- Root of a drone's folding arm. Datum: the point where the arm tube's axis meets the frame's stop face; x outward, z up, in mm.
- Tube: 25 outside, 1 wall, rising 6°. Three leads run through it and on into the frame, in a grommet for a 15 hole.
- Hinge: 4 shoulder screw along y at x = 4.5, z = −11, in two flanged bushes, 5.5 outside, flange 0.75 thick. The fork is 31.7 wide inside.
- In flight, 26 N of lift acts 367 from the hinge. The stop face is at x = 0, z = 10 to 16.
- Folded 90° down, the arm rests on a pad at x = 0, 18 to 25 under the hinge.
- A sprung latch has a slot 4.3 wide. The arm must push its wall, at x = 5.1, higher than its pin at z = 21.5; its nose rests at z = 19.5.
- 1,600 a year, outdoors.

Lift turns the arm about its hinge with 26 x 0.367 = 9.5 N m. The stop face, about 24 mm higher, answers with 400 N on the socket's flat back. That load, with thin walls round a bonded tube, suits milled 6061.

The body is 30 mm wide; with two bush flanges it fills 31.5 mm of the fork. A 25.15 mm bore takes 21.5 mm of tube and leaves 2.4 mm at the sides. It stops 9.5 mm from the back, clear of the hinge bores. Only a 15 mm way for the leads goes on, above the hinge screw. This bore is cut in a second set-up, tilted 6°.

An M3 screw from above pegs the tube's wall; its tip reaches only about 0.2 mm into the bore, clear of the leads.

The tooth on top is 4 mm wide and 5 mm high, so it meets the latch up to z = 23. A sloped back lifts the latch, and a 1.5 mm step seats its nose.

The model, in CadQuery:

```python
"""Arm socket. Origin: where the tube's axis leaves the back face."""

import math
import cadquery as cq

LEAD_IN = 0.4
DECK_Z = 460  # top of the upper plate
PLATE_T, PLATE_GAP = 2, 32
FLOOR_Z = DECK_Z - PLATE_T - PLATE_GAP  # top of the lower plate
LOBE_R = 162
HINGE_X, HINGE_Z, LUG_R = LOBE_R + 4.5, FLOOR_Z + 5, 4.5
SOCKET_L, SOCKET_MOUTH, SOCKET_W, COLLAR_L, COLLAR_W, COLLAR_H = 33, 31, 30, 7, 34, 2
SOCKET_POCKET, SOCKET_POCKET_AT, SOCKET_POCKET_DEPTH = (17, 6), (16.5, 9.5), 2.5
SOCKET_STOP, SOCKET_SCREW_X, SOCKET_WAY, SOCKET_HEEL = 9.5, 16, 15, 10.5
TOOTH_L, TOOTH_W, TOOTH_H, TOOTH_RAMP, TOOTH_SEAT = 5, 4, 5, 3.5, 2  # it bears above the latch's pin, so that the arm's weight draws the latch shut
HINGE_BUSH_OD = 5.5
LATCH_STEP = 1.5
DIHEDRAL, ROOT_Z = 6, FLOOR_Z + PLATE_GAP / 2
TUBE_D = 25
GLUE_GAP = 0.15
SIDES = (-1, 1)

SOCKET_AXIS = cq.Plane(
    origin=(0, 0, 0),
    xDir=(math.cos(math.radians(DIHEDRAL)), 0, math.sin(math.radians(DIHEDRAL))),
    normal=(0, -1, 0),
)  # x runs along the tube
SOCKET_TOP, SOCKET_BOTTOM = DECK_Z - ROOT_Z, HINGE_Z - LUG_R - ROOT_Z

socket = (
    cq.Workplane("XY", origin=(0, 0, SOCKET_BOTTOM))
    .box(SOCKET_L, SOCKET_W, SOCKET_TOP - SOCKET_BOTTOM, centered=(False, True, False))
    .edges("<X and <Z")
    .fillet(LUG_R)
)
collar = (
    cq.Workplane("XY", origin=(SOCKET_L - COLLAR_L / 2, 0, SOCKET_BOTTOM))
    .box(COLLAR_L, COLLAR_W, SOCKET_TOP + COLLAR_H - SOCKET_BOTTOM, centered=(True, True, False))
    .edges("|X")
    .edges(">Z")
    .chamfer(1.5)
)
socket = socket.union(collar)

# the underside follows the tube
underside = (
    cq.Workplane("YZ", origin=(SOCKET_HEEL, 0, SOCKET_BOTTOM + COLLAR_W / 2))
    .moveTo(-COLLAR_W, 0)
    .lineTo(-COLLAR_W / 2, 0)
    .threePointArc((0, -COLLAR_W / 2), (COLLAR_W / 2, 0))
    .lineTo(COLLAR_W, 0)
    .lineTo(COLLAR_W, -COLLAR_W)
    .lineTo(-COLLAR_W, -COLLAR_W)
    .close()
    .extrude(SOCKET_L)
)
socket = socket.cut(underside)

# the spring seats the latch's nose on the step before it
tooth = (
    cq.Workplane("XZ", origin=(0, 0, SOCKET_TOP))
    .polyline([
        (0, 0),
        (TOOTH_L + TOOTH_SEAT, 0),
        (TOOTH_L + TOOTH_SEAT, LATCH_STEP),
        (TOOTH_L, LATCH_STEP),
        (TOOTH_L, TOOTH_H),
        (TOOTH_RAMP, TOOTH_H),
        (0, TOOTH_H - TOOTH_RAMP),
    ])
    .close()
    .extrude(TOOTH_W / 2, both=True)
)
socket = socket.union(tooth)

pockets = (
    cq.Workplane("XY", origin=(0, 0, SOCKET_TOP))
    .pushPoints([(SOCKET_POCKET_AT[0], s * SOCKET_POCKET_AT[1]) for s in SIDES])
    .rect(*SOCKET_POCKET)
    .extrude(-SOCKET_POCKET_DEPTH)
    .edges("|Z")
    .fillet(2.2)
)
socket = socket.cut(pockets)

# the mouth is square to the tube
tube_r = (TUBE_D + GLUE_GAP) / 2
bore = (
    cq.Workplane(SOCKET_AXIS)
    .polyline([
        (-5, 0),
        (-5, SOCKET_WAY / 2),
        (SOCKET_STOP, SOCKET_WAY / 2),
        (SOCKET_STOP, tube_r),
        (SOCKET_MOUTH - LEAD_IN, tube_r),
        (SOCKET_MOUTH, tube_r + LEAD_IN),
        (SOCKET_MOUTH, COLLAR_W),
        (SOCKET_MOUTH + COLLAR_L, COLLAR_W),
        (SOCKET_MOUTH + COLLAR_L, 0),
    ])
    .close()
    .revolve(360, (0, 0), (1, 0))
)
socket = socket.cut(bore)

for s, plane in zip(SIDES, ("XZ", "ZX")):
    hinge = cq.Workplane(plane, origin=(HINGE_X - LOBE_R, s * SOCKET_W / 2, HINGE_Z - ROOT_Z))
    socket = (
        socket.copyWorkplane(hinge)
        .pushPoints([(0, 0)])
        .cskHole(HINGE_BUSH_OD, HINGE_BUSH_OD + 2 * 0.3, 90, depth=SOCKET_W / 2)
    )

# the screw's tip pegs the tube's wall and leaves its bore to the leads
socket = (
    socket.copyWorkplane(cq.Workplane("XY", origin=(0, 0, SOCKET_TOP)))
    .pushPoints([(SOCKET_SCREW_X, 0)])
    .hole(3, SOCKET_TOP)
)

result = socket
```
